- Main body of a free-swivelling front wheel on a lawn robot. Rolling diameter 90 mm, total width 50 mm.
- Datum: middle of the width, z = 0; z points to the axle's free end.
- Axle: 8 mm, held from the negative side only; its arm begins at z = -31.
- Two bearings 8 x 22 x 7 at z = -19 to -12 and z = 6 to 13, pressed in from opposite ends. 14 mm circlips lie outside them.
- A separate cap closes the positive side from z = 16. Its spigot is 82.8 mm across and 2.5 mm long. Three bosses, 10 mm across, on a 30 mm radius end at z = 12, for 2.9 mm thread-forming screws.
- Load: 106 N on bumps. It turns on the spot on soft turf.
- Mud, water, clippings.
- 60,000 a year.

A wheel this wide would be a heavy lump if solid, so it is a hollow drum in polypropylene, which mud and water don't harm. The end toward the arm is closed by a 3 mm wall; the other takes the cap.

The tread is crowned: 90 mm at z = 0 and about 87 mm at the closed edge. The wheel then turns on the spot without its edges digging in, and the mould parts at the crown, with draft both ways.

The load at the crown falls between the bearings, so neither then sees more than 106 × 15.5 / 25 = 66 N. A bump under the cap's edge, at z = 20, puts 106 × 35.5 / 25 = 151 N on the nearer one, still little for a 608, which bears over 1000 N at rest. The bearings' seats open to opposite ends, with a shoulder between them, and a pin from each mould half forms one.

Six ribs tie the hub to the rim. They start at z = -23, within the closed wall, and end at a radius of 42 mm, within the rim, so their outer corners lie about 0.65 mm under the closed edge's 5 mm rounding. From z = -24 and out to 43 mm, the corners would stand about 0.75 mm out of it, as six nibs that can catch in the turf. Three posts meet the cap's bosses at z = 12, and are cored from behind so that they don't sink. Sixteen shallow grooves on each side run out toward the crown.

CAD program (CadQuery, mm):

```python
"""Caster wheel. The drum, closed toward the axle's arm; z runs along the axle."""

import math
import cadquery as cq

DRAFT = 1
SLOPE = math.tan(math.radians(DRAFT))
SMALL_PILOT = 2.3
LEAD = 0.5  # lead-in of seats, bores and pins
WALL = 3
CASTER_D = 90
CASTER_W = 50
CASTER_BEARING, CASTER_BEARINGS_AT, CASTER_SPLIT, CASTER_SCREW_R, CASTER_GROOVES = (8, 22, 7), (-19, 6), 16, 30, 16  # 608 bearings


def post(x, y, root, tip, d, slope=SLOPE):
    """A round boss or core from the level root to the level tip, d across at its tip, with draft."""
    h = abs(tip - root)
    return cq.Solid.makeCone(d / 2 + slope * h, d / 2, h, cq.Vector(x, y, root), cq.Vector(0, 0, tip - root))


def rib(a, b, root, tip, t=1.8, draft=0.6):
    """A rib from a to b, t thick at its tip; tip: the level of its tip."""
    a, b = cq.Vector(*a), cq.Vector(*b)
    across = (b - a).normalized().cross(cq.Vector(0, 0, 1))
    back = draft * SLOPE * abs(tip - root)
    wide = t / 2 + back
    ends = []
    for p, q in ((a, b), (b, a)):
        foot = p + cq.Vector(0, 0, root)
        top = p + (q - p).normalized() * back + cq.Vector(0, 0, tip)
        corners = [foot + across * wide, top + across * (t / 2), top - across * (t / 2), foot - across * wide]
        ends.append(cq.Wire.makePolygon(corners, close=True))
    return cq.Solid.makeLoft(ends, True)


def pilot(x, y, mouth, end, d):
    """The cored hole for a thread-forming screw."""
    return post(x, y, mouth, end, d - 0.1, 0.55 * SLOPE)


def around(radius, count, start=0.0):
    return [(radius * math.cos(math.radians(start + 360 * k / count)), radius * math.sin(math.radians(start + 360 * k / count))) for k in range(count)]


def seat(d, floor, mouth):
    """The wall (r, z) of a moulded seat that grips: straight at the floor, with draft toward the mouth, and a lead-in."""
    r, land, lead = d / 2 - 0.04, math.copysign(2.9, mouth - floor), math.copysign(LEAD, mouth - floor)
    wide = r + 0.55 * SLOPE * abs(mouth - floor - land - lead)
    return [(r, floor), (r, floor + land), (wide, mouth - lead), (wide + LEAD, mouth)]


r, face, (first, second), (_, race, width) = CASTER_D / 2, -CASTER_W / 2, CASTER_BEARINGS_AT, CASTER_BEARING

corners = [
    (11.8, face), (r - 1.4, face), (r, 0), (r - 0.8, CASTER_SPLIT), (r - 3.4, CASTER_SPLIT),
    (r - 4.2, face + WALL), (14.3, face + WALL), (13.7, second + width),
    *seat(race, second, second + width)[::-1], (9.8, second),
    (9.5, first + width), *seat(race, first + width, first),
]
section = cq.Sketch().polygon(corners + corners[:1])
for x, z, radius in ((r - 1.4, face, 5), (r - 4.2, face + WALL, 2), (14.3, face + WALL, 1)):
    section = section.reset().vertices(cq.selectors.NearestToPointSelector((x, z, 0))).fillet(radius)
wheel = cq.Workplane("XZ").placeSketch(section.reset()).revolve(360, (0, 0, 0), (0, 1, 0))

for x, y in around(CASTER_SCREW_R, 3):
    wheel = wheel.union(post(x, y, face + 1, CASTER_SPLIT - 4, 7.4, 1.2 * SLOPE))
for a, b in zip(around(13, 6), around(r - 3, 6)):
    wheel = wheel.union(rib(a, b, face + 2, 4))  # their outer corners stay under the closed edge's rounding
for x, y in around(CASTER_SCREW_R, 3):
    wheel = wheel.cut(pilot(x, y, CASTER_SPLIT - 4, CASTER_SPLIT - 15, SMALL_PILOT))
    wheel = wheel.cut(post(x, y, face, CASTER_SPLIT - 17, 4.2))

for edge, floor in ((face, r - 2.2), (CASTER_SPLIT, r - 1.8)):  # tread grooves that run out toward the crown
    groove = (
        cq.Workplane("XY", origin=(floor + 2, 0, edge))
        .rect(4, 2.6)
        .workplane(offset=math.copysign(1, edge) - edge)
        .center(r + 0.1 - floor, 0)
        .rect(4, 1.6)
        .loft(ruled=True)
    )
    for k in range(CASTER_GROOVES):
        wheel = wheel.cut(groove.rotate((0, 0, 0), (0, 0, 1), 360 * (k + 0.5) / CASTER_GROOVES))

result = wheel
```
